Design the upper cover of a robot's outer arm. It hides motors and belts, and is taken off for service.

- Datum: the elbow axis, x towards the tool; heights from the frame's rim.
- The rim's outline wraps four circles (x, y, radius): (125, 0, 44), (-36, 2, 42), (-53, -56, 25), (57, -41, 40).
- M4 threads at rim height: (94, 49.5), (-44.25, 48.78), (30, -86.5), (-30, -86.5).
- The tallest motor, 37 mm across at (48, 16), reaches 117.3.
- A connector shelf at 120.8 stays accessible from above. Foam 3 mm thick and 5 mm wide runs round its connectors and wants 1 mm of squeeze. The shelf has M3 threads at (55, -55) and (55, -12).
- The foam's inner edge wraps (39, 22, 6), (-24, 16, 12), (-14, -42.5, 22), (39, -58.5, 6). The shelf ends at the foam's outer edge, but runs forward to x = 60, and bends down at the rear at x = -46, from y = -55 to 26.
- A cable conduit, with a fitting 53 mm across, rises from the shelf at (0, 0) and runs to the robot's base.
- A fixed tube, 43 mm in diameter, rises through the cover at (125, 0).
- UL 94 V-0, dry indoor use, light knocks.
- 1,000 a year.

A deep closed shape with rims and lugs, wanted 1,000 times a year, justifies an injection mould. The material is ABS V0, for the flame rating and for knocks.

The wall is 2.5 mm. The flanks lean in 2° and all openings face along the draw, so two mould halves form the cover without slides.

The main top is 121 mm above the frame's rim. Its inside, at 118.5 mm, clears the tallest motor by 1.2 mm. The shelf is higher than that, so a raised rim steps over it. The rim's underside is 2 mm above the shelf and squeezes the 3 mm foam by 1 mm. Two bosses reach down to the shelf for the M3 screws, so they cannot crush the foam further.

Four outside lugs take the M4 screws, with 3 mm of plastic under each head. A short neck surrounds the tube with about 0.7 mm of play, so the cover lifts straight up off the arm. It stays threaded on the conduit, though: to take it away altogether, the harness must first be disconnected at the base and drawn out through the opening.

CAD program (CadQuery, mm):

```python
"""Top cover. The elbow axis is at x = y = 0, and the frame's rim at z = 51 (SEAM): take 51 off each z for the brief's heights."""

import math
import cadquery as cq


def polar(radius, angle, centre=(0, 0)):
    return centre[0] + radius * math.cos(math.radians(angle)), centre[1] + radius * math.sin(math.radians(angle))


ARM2_LENGTH = 125
CLEAR = {3: 3.4, 4: 4.5, 5: 5.5, 6: 6.6, 8: 9}
HEAVY = 2.28
PLATE = 4.76
WALL = 2.5  # moulded covers
SHAFT = (ARM2_LENGTH, 0)
NOSE_R, REAR, WIDE, SEAM, COVER_TOP = 44, -78, -81, 51, 172
REAR_CORNERS = (42, 25)
FLARE = (57, WIDE + 40, 40)
OUTLINE = [(*SHAFT, NOSE_R), (REAR + REAR_CORNERS[0], NOSE_R - REAR_CORNERS[0], REAR_CORNERS[0]),
           (REAR + REAR_CORNERS[1], WIDE + REAR_CORNERS[1], REAR_CORNERS[1]), FLARE]  # at the seam
COVER_DRAFT, COVER_RAKE, COVER_EDGE, BROW_X, BROW_ANGLE, TURRET_D = 2, 5.5, 7, 101, 25, 50.5
NECK_D, NECK_BORE, NECK_HEIGHT = 48.4, 44.5, 3  # the neck slides over the fixed tube
SIDE_LUGS = [(94, NOSE_R, 90), (*polar(REAR_CORNERS[0], 100, OUTLINE[1]), 100), (30, WIDE, 270), (-30, WIDE, 270)]  # x, y, direction
LUG_REACH = 5.5
LUG_R = 5.3
LUG_CORNER = 3
LUG_ROOT = 7.5
EAR_HEIGHT = 8
EAR_SEAT = 3
LIFT_POST_Z = 48.5
LIFT_MOTOR_Z = LIFT_POST_Z + PLATE
WASHER = 0.8
SPRING_WASHER = 0.5
PILLAR_Z = LIFT_MOTOR_Z + WASHER + SPRING_WASHER
PILLAR_LENGTH = 115
DUCT_X = -46
DUCT_TOP = PILLAR_Z + PILLAR_LENGTH + HEAVY
DUCT_Y = (-55, 26)
DUCT_FRONT = 60
COVER_OPENING = [(39, 22, 6), (-24, 16, 12), (-14, -42.5, 22), (39, -58.5, 6)]  # x, y, r of its corners
GASKET_WIDTH, GASKET_HEIGHT, GASKET_SQUEEZE = 5, 3, 1
RIM_Z, RIM_PLAY, RIM_DRAFT, RIM_BOSS_D, SHELF_SCREWS = DUCT_TOP + GASKET_HEIGHT - GASKET_SQUEEZE, 1.5, 3, 7, [(DUCT_FRONT - 5, y) for y in (-55, -12)]


def hull(*circles):
    """The outline that a band spans round circles (x, y, r), which are listed anticlockwise."""
    following = circles[1:] + circles[:1]
    normals = [math.degrees(math.atan2(b[1] - a[1], b[0] - a[0]) - math.acos((a[2] - b[2]) / math.dist(a[:2], b[:2]))) for a, b in zip(circles, following)]
    band = cq.Workplane("XY").moveTo(*polar(circles[0][2], normals[-1], circles[0]))
    for k, (a, b) in enumerate(zip(circles, following)):
        wrap = (normals[k] - normals[k - 1]) % 360
        band = band.threePointArc(*[polar(a[2], normals[k - 1] + wrap * share, a) for share in (0.5, 1)])
        band = band.lineTo(*polar(b[2], normals[k], b))
    return band.close()


def disc(diameter, centre=(0, 0)):
    return cq.Workplane("XY").moveTo(*centre).circle(diameter / 2)


def drafted(outline, z0, z1, draft, edge=0):
    """An outline on the XY plane, extruded from z0 to z1 and narrowing on the way; edge rounds its far end."""
    body = outline.extrude(abs(z1 - z0), taper=draft)
    if edge:
        body = body.faces(">Z").edges().fillet(edge)
    if z1 < z0:
        body = body.mirror("XY")
    return body.translate((0, 0, z0))


def pins(points, diameter, z0, z1):
    return cq.Workplane("XY", origin=(0, 0, z0)).pushPoints(points).circle(diameter / 2).extrude(z1 - z0)


def lug_outline():
    inset = LUG_R - LUG_CORNER
    return hull((LUG_REACH + inset, -inset, LUG_CORNER), (LUG_REACH + inset, inset, LUG_CORNER), (-4, 0, LUG_ROOT + 0.5))


COVER_SCREWS = [polar(LUG_REACH, direction, (x, y)) for x, y, direction in SIDE_LUGS]


def waste(origin, normal, inset):
    """The block behind a sloping plane that is moved along its normal by inset."""
    plane = cq.Plane(origin=origin, xDir=(0, 1, 0), normal=normal)
    return cq.Workplane(plane).workplane(offset=inset).rect(800, 800).extrude(-300)


def cover_body(inset):
    """The top cover's flanks, raked back, top and sloping brow, all moved in by inset."""
    top, far = COVER_TOP - inset, 2 * REAR
    rake, brow = math.radians(COVER_RAKE), math.radians(BROW_ANGLE)
    plan = hull(*[(x, y, r - inset) for x, y, r in (OUTLINE[0], (far, NOSE_R - 20, 20), (far, WIDE + 20, 20), FLARE)])
    body = drafted(plan, SEAM, top, COVER_DRAFT)
    body = body.cut(waste((REAR, 0, SEAM), (math.cos(rake), 0, -math.sin(rake)), inset))
    for end, radius in zip((-1, 0), REAR_CORNERS):
        body = (
            body.edges()
            .filter(lambda e: e.Center().x < REAR + 15 and abs(e.Center().z - (SEAM + top) / 2) < 1)
            .sort(lambda e: e.Center().y)[end]
            .fillet(radius - inset)
        )
    body = body.cut(waste((BROW_X, 0, COVER_TOP), (-math.sin(brow), 0, -math.cos(brow)), inset))
    body = (
        body.edges("|Y")
        .filter(lambda e: abs(e.Center().x - BROW_X) < 2 and e.Center().z > top - 1)
        .fillet(40 - inset)
    )
    body = (
        body.edges()
        .filter(lambda e: e.BoundingBox().zmin > SEAM + 1
                and not (abs(e.startPoint().x - e.endPoint().x) < 0.01 and e.Center().x > 0))
        .fillet(COVER_EDGE - inset)
    )
    return body.union(drafted(disc(TURRET_D + 1 - 2 * inset, SHAFT), COVER_TOP - 32, top, 1))


def shelf_corners():
    """The gasket's outer edge, drawn forward to take the cover's screws."""
    return [(DUCT_FRONT - r - GASKET_WIDTH if x > 0 else x, y, r + GASKET_WIDTH) for x, y, r in COVER_OPENING]


def cover_rim(grow):
    """The room for the shelf and its bend under the top cover's rim, so much larger all round."""
    shelf, bend = shelf_corners(), [(DUCT_X + 4, DUCT_Y[1] - 3, 4), (DUCT_X + 4, DUCT_Y[0] + 3, 4)]
    plan = hull(*[(x, y, r + RIM_PLAY + grow) for x, y, r in (*shelf[:2], *bend, *shelf[2:])])
    return drafted(plan, COVER_TOP - COVER_EDGE, RIM_Z + grow, RIM_DRAFT, edge=1 + grow)


def top_cover_skin():
    skin = cover_body(0).union(cover_rim(WALL))
    skin = skin.union(drafted(disc(NECK_D, SHAFT), COVER_TOP, COVER_TOP + NECK_HEIGHT, 1))
    for x, y, direction in SIDE_LUGS:
        lug = drafted(lug_outline(), SEAM, SEAM + EAR_HEIGHT, COVER_DRAFT)
        skin = skin.union(lug.rotate((0, 0, 0), (0, 0, 1), direction).translate((x, y, 0)))
    return skin


def top_cover_room():
    room = cover_body(WALL).union(cover_rim(0))
    for point in SHELF_SCREWS:
        room = room.cut(drafted(disc(RIM_BOSS_D, point), RIM_Z, DUCT_TOP, RIM_DRAFT))
    return (
        room.union(pins(SHELF_SCREWS, CLEAR[3], DUCT_TOP, RIM_Z + WALL))
        .union(drafted(hull(*COVER_OPENING), RIM_Z, RIM_Z + WALL, RIM_DRAFT))
        .union(drafted(disc(NECK_BORE, SHAFT), COVER_TOP - WALL, COVER_TOP + NECK_HEIGHT, 1))
        .union(pins(COVER_SCREWS, CLEAR[4], SEAM, SEAM + EAR_SEAT))
    )


def top_cover_wells():
    return [drafted(disc(7.5, point), SEAM + EAR_HEIGHT, SEAM + EAR_SEAT, 1) for point in COVER_SCREWS]


cover = top_cover_skin().cut(top_cover_room())
for well in top_cover_wells():
    cover = cover.cut(well)

result = cover
```
